The lid of a pallet truck's body carries its scanner, radio mast and controls, and comes off for service. It fills a gap 333 mm wide that is open at front and rear; there it lies on the edges of the body's cover and ends flush with the cover's faces, 254 mm apart. Positions are from the centre line and the front edge. It rests on two walls with M4 threads at ±127, depths 18 and 178, and on two M4 tabs at ±156, depth 10.5. On top stand a scanner base with M5 screws at ±48, depths 48 and 96; a mast with two M5 screws at depths 128 and 156; and a stop box centred at −85, depth 148, with four 2.9 mm screws 20 mm out each way. All three need cable ways at their centres. Two 16 mm buttons sit at ±152, depth 92, and a 22 mm key switch at 95, depth 142. Someone may lean on it with 400 N. Indoor use, 200 a year.

Everything here is a hole in a flat plate, so I laser-cut it from S235 and add no bends.

The lean sets the thickness. With 400 N midway between walls 254 mm apart, the moment is 25 N·m. Counting only the 160 mm between the screws, less the holes on the centre line, 3 mm of steel sees about 140 MPa against a yield of 235.

The plate is 332 mm wide, which leaves 0.5 mm each side. The four screws into the walls are countersunk so that the top stays flat. The scanner base is fixed from above, so its four nuts are pressed into the deck and nobody has to hold them from below. Cables to the scanner and the stop box pass 14 mm holes for rubber grommets; the mast's pass a 16 mm hole. The laser leaves the outer edges sharp, and hands lift the plate there. A chamfer mill breaks them by 0.3 mm all round, top and bottom, before the plate is painted.

CAD program (CadQuery, mm):

```python
"""Deck. Its front edge lies at y = -282, so a depth in the brief is y + 282; its underside is z = 0."""

import cadquery as cq

SIDES = (-1, 1)
CLEARANCE = {3: 3.4, 4: 4.5, 5: 5.5, 6: 6.6, 8: 9}
CLINCH = {3: (4.2, 4.2), 4: (5.4, 7.9), 5: (6.4, 8.7)}  # hole and body of self-clinching fasteners


def corners(x, y, centre=(0, 0)):
    return [(centre[0] + i * x, centre[1] + j * y) for i in SIDES for j in SIDES]


LINK_X = 163.5
WALL_T = 8
WALL_GAP = 65
WALL_OFFSET = (WALL_GAP + WALL_T) / 2
BODY_FRONT = -282
BODY_REAR = -28
COVER_T = 1.5
DECK_T, DECK_HALF = 3, 166
EDGE_BREAK = 0.3  # milled on the outer edges, where hands lift the plate
DECK_TAB, CORNER_SCREW_X = (18, 3), 156  # side and thickness of the tab under each front corner of the deck
CORNER_SCREWS = [(s * CORNER_SCREW_X, BODY_FRONT + COVER_T + DECK_TAB[0] / 2) for s in SIDES]
DECK_SCREW_Y = (-264, -104)
SCANNER_Y = -210
BASE_SCREWS = corners(48, 24, (0, SCANNER_Y))
HEAD_Y = -140
POST_SCREWS = [(0, -14), (0, 14)]
POST_BORE = 14
STOP_AT = (-85, -134)
STOP_SCREWS = corners(20, 20, STOP_AT)
KEY_AT, KEY_D, BUTTON_AT = (95, -140), 22, (152, -190)
DECK_GROMMETS, DECK_GROMMET_D = [(0, SCANNER_Y), STOP_AT], 14

DECK_SCREWS = [(s * (LINK_X - WALL_OFFSET), y) for s in SIDES for y in DECK_SCREW_Y]

deck = (
    cq.Workplane("XY", origin=(0, (BODY_FRONT + BODY_REAR) / 2, 0))
    .box(2 * DECK_HALF, BODY_REAR - BODY_FRONT, DECK_T, centered=(True, True, False))
    .edges("|Z").fillet(1.5)
    .faces("|Z").edges().chamfer(EDGE_BREAK)
)

deck = (
    deck.faces(">Z").workplane(origin=(0, 0, DECK_T))
    .pushPoints([(s * BUTTON_AT[0], BUTTON_AT[1]) for s in SIDES]).hole(2 * 8.1)  # 16 mm panel switches
    .pushPoints([KEY_AT]).hole(KEY_D + 0.3)
    .pushPoints([(0, HEAD_Y)]).hole(POST_BORE + 2)  # cable way
    .pushPoints(DECK_GROMMETS).hole(DECK_GROMMET_D)
    .pushPoints([(x, HEAD_Y + y) for x, y in POST_SCREWS]).hole(CLEARANCE[5])
    .pushPoints(STOP_SCREWS).hole(CLEARANCE[3])
    .pushPoints(DECK_SCREWS).cskHole(CLEARANCE[4], round(2.24 * 4, 1), 90)  # ISO 10642
    .pushPoints(CORNER_SCREWS).hole(CLEARANCE[4])
    .pushPoints(BASE_SCREWS).hole(CLINCH[5][0])
)

result = deck
```
